Small units hang on the walls of a drone's HDPE spray tank: two pumps of about 0.46 kg, each also held at its inlet, and a flow meter of 0.19 kg held at both ends. Each fixing point needs a lug on the tank.

- The tank's wall is flat there and 2.6 mm thick. No screw may go through it.
- An M5 × 12 screw with a locking patch runs parallel to the wall, 13 mm out from it, into a thread in the flow meter's end face or in the pump's mounting ear.
- The flow meter's body stands 4 mm off the wall. The lug may use that gap.
- A hard landing doubles the units' weight. The rotors shake them constantly.
- Pesticide, fertiliser and washing.
- The same lug must serve all four places: 120,000 a year.

Since nothing may pierce the wall, the lug is welded on, and that fixes the material: HDPE, like the tank. It is injection-moulded as a simple angle.

One leg lies on the wall, in the 4 mm gap behind the unit. It is 26 mm wide and 20 mm long, which gives 520 mm² of weld. A pump weighs 9 N in a hard landing, so the area is there for the shaking, not for the weight.

The other leg stands out 20 mm and is 4 mm thick. It tapers from 30 mm at the wall to 18 mm at its end, because the bending is greatest at the root. Its hole is 5.6 mm, which gives the M5 screw a little play for the error in a weld's position. The screw draws the meter's end, or the pump's ear, against this leg. HDPE creeps under the head and the clamping fades, so it is the patch that keeps the screw from shaking out. With 4 mm of plastic under its head, 8 mm of the screw is left for the thread.

The model, in CadQuery:

```python
"""Tank lug. An angle welded to the tank: Y = 0 is the weld face, Z = 0 the face that the screw draws home."""

import cadquery as cq

TANK_FOOT_T = 4
FOOT_SCREW_DROP = 13

# Drawn from the top downwards, so local y runs away from the weld face
top = cq.Plane(origin=(0, 0, 4), xDir=(1, 0, 0), normal=(0, 0, -1))

foot = (
    cq.Sketch()
    .polygon([(-15, 0), (15, 0), (9, 20), (-9, 20), (-15, 0)])
    .vertices("<Y")
    .fillet(1)
    .reset()
    .vertices(">Y")
    .fillet(5)
    .reset()
)

lug = cq.Workplane(top).placeSketch(foot).extrude(4, taper=0.5)

web = (
    cq.Workplane(top)
    .moveTo(0, TANK_FOOT_T / 2 + 0.05)
    .rect(26, TANK_FOOT_T + 0.1)
    .extrude(20, taper=0.5)
)

screw_hole = (
    cq.Workplane(top)
    .moveTo(0, FOOT_SCREW_DROP)
    .circle(5.6 / 2)
    .extrude(4, taper=1)
)

result = lug.union(web).cut(screw_hole)
```
